- Links a fold-down door to the cabinet, stops it level, and works a latch and a tray ejector.
- Datum: pivot on the door, an 8 mm bush with 3.4 mm between its shoulders. Distances run along the line to the guide.
- The guide, an 8 mm bush on the cabinet, lies at 143.9 mm with the door shut and 255.4 mm with it level, where the stay must stop it. Two 20 mm friction washers press on the stay there.
- A tension spring hooks in at 328 mm with 2.6 mm wire.
- A 10 mm latch bolt (right side only, door at 37 degrees) and the ejector's 10 mm round nose (door level) must be caught with centres at 303 mm, 20 mm below the line.
- Loads: 470 N pull with the door level and the tray out; 410 N on the latch when a hand pulls the door at 80 N.
- Up to 65 °C, spills, 70% ethanol.
- 1,600 a year, for both sides.

Everything the stay does lies in one plane, so it is a flat 3 mm plate of stainless 304, laser cut. Being flat, it serves left and right.

- **Strip and slot.** The strip is 20 mm wide, the full width of the friction washers. Its slot is 8.2 mm wide, so a pull of 470 N meets (20 - 8.2) x 3 = 35 mm², or 13 MPa. The slot's far end stops the door level. Its near end leaves 3 mm spare, so the stay never keeps the door from shutting.
- **Lug.** Latch and ejector are met at the same spot, so one lug, reaching 30 mm below the line, serves both. Its front edge leans forward by 15 degrees: the contact then draws the lug down over the bolt or nose and cannot ride off it. At its 11 mm root the latch load gives about 410 x 13 / (3 x 11² / 6) = 88 MPa.
- **Tail.** It narrows to 12 mm round a 4 mm eye for the spring's hook.

The model, in OpenSCAD:

```openscad
// Stay. Its lug meets the lock's bolt at 37 degrees of the door, and turns the ejector past 80. On closing it pushes the bevelled bolt aside.

$fn = 96;

PLAY = 0.2;
DOOR_Z = 215;
HINGE_R = 4;
HINGE = [-HINGE_R, DOOR_Z - HINGE_R];
LINK_T = 3;
ARM_PIN = [68, 245];
GUIDE = [210, 222];
BUSH_D = 8;
OPEN = 90;
EJECT = 11.6;
OPEN_PIN = swung(ARM_PIN, HINGE, OPEN);
STAY_OPEN = atan2(GUIDE.y - OPEN_PIN.y, GUIDE.x - OPEN_PIN.x);
ROCKER = [GUIDE.x, 156];
NOSE_R = 5;
HORN_NOSE = [48, 26];
HORN_UP = swung(ROCKER + HORN_NOSE, ROCKER, EJECT);
STAY_W = 20;
STAY_EYE = [328, 0];
LUG_SLANT = 15;
LUG_DEPTH = 30;
STAY_LUG = ring(NOSE_R, [-LUG_SLANT], swung(HORN_UP, OPEN_PIN, -STAY_OPEN))[0] - OPEN_PIN;  // where it bears on the horn

function ring(radius, angles, centre = [0, 0]) =
    [for (a = angles) centre + radius * [cos(a), sin(a)]];

function swung(point, pivot, angle) =
    let (arm = point - pivot)
    ring(norm(arm), [atan2(arm.y, arm.x) + angle], pivot)[0];

// The arc that rounds corner p between its neighbours a and b.
function arc(a, p, b, radius) =
    let (
        u = (a - p) / norm(a - p),
        v = (b - p) / norm(b - p),
        half = acos(u * v) / 2,
        centre = p + (u + v) / norm(u + v) * radius / sin(half),
        start = p + u * radius / tan(half) - centre,
        first = atan2(start.y, start.x),
        turn = sign(cross(v, u)) * (180 - 2 * half),
        steps = ceil($fn * abs(turn) / 360)
    )
    ring(radius, [for (i = [0:steps]) first + turn * i / steps], centre);

// A polygon; a third number rounds that corner.
module outline(corners) {
    n = len(corners);
    flat = [for (c = corners) [c[0], c[1]]];
    polygon([
        for (i = [0:n - 1])
            each len(corners[i]) == 3
                ? arc(flat[(i + n - 1) % n], flat[i], flat[(i + 1) % n], corners[i][2])
                : [flat[i]]
    ]);
}

module stay() {
    w = STAY_W / 2;
    back = STAY_LUG.x + 14;
    eye = STAY_EYE.x;
    face = [for (v = [-w, -LUG_DEPTH]) [STAY_LUG.x + (v - STAY_LUG.y) * tan(LUG_SLANT), v, 1.5]];
    tail = [
        [back, -LUG_DEPTH, 2], [back, -6, 1.5], [eye + 6, -6, 5], [eye + 6, 6, 5],
        [back - 2, 6], [back - 10, w]
    ];
    near = norm(GUIDE - ARM_PIN) - 3;
    far = norm(GUIDE - OPEN_PIN) - PLAY / 2;
    d = BUSH_D + PLAY;

    rotate([90, 0, 90])
        linear_extrude(LINK_T, center = true)
            difference() {
                outline([[-w, -w, w - 1], each face, each tail, [-w, w, w - 1]]);
                hull()
                    for (y = [near, far])
                        translate([y, 0]) circle(d = d);
                circle(d = d);
                translate(STAY_EYE) circle(d = 4);
            }
}

stay();
```
